- Top of a benchtop machine's base, carrying everything above; 200 a year. Datum: centre line X0, machine front Y0, mm.
- A deck sheet lies flat on it; its rim leaves 614 x 683, from Y1.
- Below: side members, M6 at X±269, Y32/225/345/465/660; table-axis hangers, M6 from above at X±35, Y57/627, 6 mm pins at X16; shell, M4 at X±75/±225, Y11.5 and X±296.5, Y32.5/242.5/442.5/652.5.
- Above: columns 16 x 138 at X±281, Y565, M8 from below at 50 pitch, 6 mm pins at Y540; feeder, M5 at X-255, Y261/399; cover blocks, M4 at X±55, Y45.5/672.5; button strip, M3 at X280, Y45/189, spanner room between.
- A 142 wide carriage runs through it. Buffers at X±44 stop 9.3 kg from 600 mm/s at Y69 and Y615.
- Leads rise outside the columns at Y596; earth M4 at X-230, Y60.

Bridge, table axis and covers all take their places from this piece, so it is one milled 6061 plate, 610 x 679 x 12 mm. That leaves 2 mm to the deck's rim all round.

The 152 x 546 mm opening clears the carriage by 5 mm each side, and its ends are the stops for the buffers. The M6 heads are 6 mm high and sink 6.5 mm, so the deck lies flat over them with 5.5 mm of plate still under each head. The M3, M4 and M5 threads run through the full 12 mm.

Each pinned unit gets one round 6.05 mm hole and one slot 3 mm longer. The hole places it and the slot squares it, without the pins jamming if their spacing is slightly off. The columns' screws pass through plain 9 mm holes. Notches 44 mm long, open at the side edges, let the leads up, and a 136 x 28 mm slot gives a spanner room on the button nuts.

CAD program (build123d, mm):

```python
"""Base plate."""

from build123d import *

def grid(xs, ys):
    return [(x, y) for x in xs for y in ys]


def both(offset, middle=0):
    return (middle - offset, middle + offset)


def row(count, pitch, middle=0):
    return [middle + pitch * (k - (count - 1) / 2) for k in range(count)]


def shifted(points, dx, dy):
    return [(x + dx, y + dy) for x, y in points]


PITCH = {2: 0.4, 3: 0.5, 4: 0.7, 5: 0.8, 6: 1, 8: 1.25, 10: 1.5}
CLEAR = {3: 3.4, 4: 4.5, 5: 5.5, 6: 6.6, 8: 9, 10: 11}
COUNTERBORE = {3: 6.5, 4: 8, 5: 9.5, 6: 11}
LEAD_IN = 0.4
DOWEL_SLIP = 6.05
SHELL_T = 1.5
WIDTH = 616
DEPTH = 685
PLATE_T, PLATE_INSET = 12, 3
SHELL_INSET = 1.5
SHELL_X = WIDTH / 2 - SHELL_INSET
SHELL_SCREW_INSET, FRONT_SCREW_X, SIDE_SCREW_Y = 10, row(4, 150), (-310, -100, 100, 310)
SHELL_SCREWS = grid(FRONT_SCREW_X, [SHELL_INSET + SHELL_SCREW_INSET]) + shifted(grid(both(SHELL_X - SHELL_SCREW_INSET), SIDE_SCREW_Y), 0, DEPTH / 2)
MEMBER_X = 269
MEMBER_SCREW_Y = (32, 225, 345, 465, 660)
STRIP_X = 280
STRIP_Y = (40, 194)
STRIP_SCREW_Y = (45, 189)
TRAVEL = 400
CARRIAGE_HALF = 63
BUMPER = 10
TABLE_Y, Y_RANGE = 147, (-5, 395)
Y_MIDDLE = TABLE_Y + Y_RANGE[0] + TRAVEL / 2
HANGER_X = 285
HANGER_HOLES = grid([0], both(35))
HANGER_DOWEL_Y = 16
HANGER_SCREWS = grid([y for _, y in HANGER_HOLES], both(HANGER_X, Y_MIDDLE))
WINDOW_HALF, STOP_HALF = 76, TRAVEL / 2 + CARRIAGE_HALF + BUMPER
Y_COVER_WIDTH = 149
Y_COVER_Y = (38, 680)
END_BLOCK_PLAY = 0.5  # the bent cover slides over its blocks
END_BLOCK, END_BLOCK_SCREW_X = (Y_COVER_WIDTH - 2 * SHELL_T - END_BLOCK_PLAY, 12, 16.5), both(55)
END_BLOCK_Y = (Y_COVER_Y[0] + SHELL_T + END_BLOCK[1] / 2, Y_COVER_Y[1] - SHELL_T - END_BLOCK[1] / 2)
COLUMN_T = 16
COLUMN_Y = 565
COLUMN_X = STOP_HALF + COLUMN_T / 2
COLUMN_SCREW_Y = row(3, 50)
COLUMN_DOWEL_Y = -25
RISER_Y = 596
BIT_Y = 330
PRESENTER_X = -255
SEAT_SCREW_Y = both(69)
SEAT_SCREWS = shifted(grid([0], SEAT_SCREW_Y), PRESENTER_X, BIT_Y)
PLATE_EARTH = (-230, 60)


def top(z, points):
    return [Pos(x, y, z) for x, y in points]


HANGING = (Align.CENTER, Align.CENTER, Align.MAX)
CUT = Mode.SUBTRACT


def slab(x, y, z, radius=0, mode=Mode.ADD):
    """A rectangle from x[0] to x[1] and y[0] to y[1], extruded from z[0] to z[1]."""
    with BuildSketch(Plane.XY.offset(min(z))) as outline:
        with Locations((sum(x) / 2, sum(y) / 2)):
            Rectangle(abs(x[1] - x[0]), abs(y[1] - y[0]))
        if radius:
            fillet(outline.vertices(), radius)
    extrude(outline.sketch, amount=abs(z[1] - z[0]), mode=mode)


def drilled(places, d, depth):
    with Locations(*places):
        Cylinder(d / 2, depth, align=HANGING, mode=CUT)


def reamed(places, d, depth):
    """A reamed hole with its lead-in."""
    drilled(places, d, depth)
    with Locations(*places):
        Cone(d / 2, d / 2 + LEAD_IN, LEAD_IN, align=HANGING, mode=CUT)


def tapped(places, m, depth, blind=True):
    """A thread at its major diameter; under a blind one the tap drill runs three pitches on."""
    drilled(places, m, depth)
    if blind:
        drilled(places, m - PITCH[m], depth + 3 * PITCH[m])


def counterbored(places, m, sink, depth):
    drilled(places, CLEAR[m], depth)
    drilled(places, COUNTERBORE[m], sink)


def slotted(places, length, width, depth, turn=0, mode=CUT):
    with BuildSketch(*places) as slots:
        SlotOverall(length, width, rotation=turn)
    extrude(slots.sketch, amount=-depth, mode=mode)


half = WIDTH / 2 - PLATE_INSET
with BuildPart() as plate:
    slab(both(half), (PLATE_INSET, DEPTH - PLATE_INSET), (0, PLATE_T), 3)
    slab(both(WINDOW_HALF), both(STOP_HALF, Y_MIDDLE), (0, PLATE_T), 7, CUT)
    for side in (-1, 1):  # cable ways into the column covers
        slab((side * (COLUMN_X + COLUMN_T / 2 + 1), side * (half + 20)), both(22, RISER_Y), (0, PLATE_T), 7, CUT)
    slotted(top(PLATE_T, [(STRIP_X, sum(STRIP_Y) / 2)]), 136, 28, PLATE_T, 90)  # room for a box spanner on the buttons' nuts
    counterbored(top(PLATE_T, grid(both(MEMBER_X), MEMBER_SCREW_Y)), 6, 6.5, PLATE_T)
    counterbored(top(PLATE_T, HANGER_SCREWS), 6, 6.5, PLATE_T)
    drilled(top(PLATE_T, shifted(grid(both(COLUMN_X), COLUMN_SCREW_Y), 0, COLUMN_Y)), CLEAR[8], PLATE_T)
    reamed(top(PLATE_T, [(-COLUMN_X, COLUMN_Y + COLUMN_DOWEL_Y)]), DOWEL_SLIP, PLATE_T)  # a hole and a slot square the bridge
    slotted(top(PLATE_T, [(COLUMN_X, COLUMN_Y + COLUMN_DOWEL_Y)]), DOWEL_SLIP + 3, DOWEL_SLIP, PLATE_T)
    reamed(top(PLATE_T, [(HANGER_DOWEL_Y, Y_MIDDLE - HANGER_X)]), DOWEL_SLIP, PLATE_T)  # a hole and a slot square the Y bed
    slotted(top(PLATE_T, [(HANGER_DOWEL_Y, Y_MIDDLE + HANGER_X)]), DOWEL_SLIP + 3, DOWEL_SLIP, PLATE_T, 90)
    tapped(top(PLATE_T, SHELL_SCREWS + grid(END_BLOCK_SCREW_X, END_BLOCK_Y) + [PLATE_EARTH]), 4, PLATE_T, blind=False)
    tapped(top(PLATE_T, SEAT_SCREWS), 5, PLATE_T, blind=False)
    tapped(top(PLATE_T, grid([STRIP_X], STRIP_SCREW_Y)), 3, PLATE_T, blind=False)

result = plate.part
```
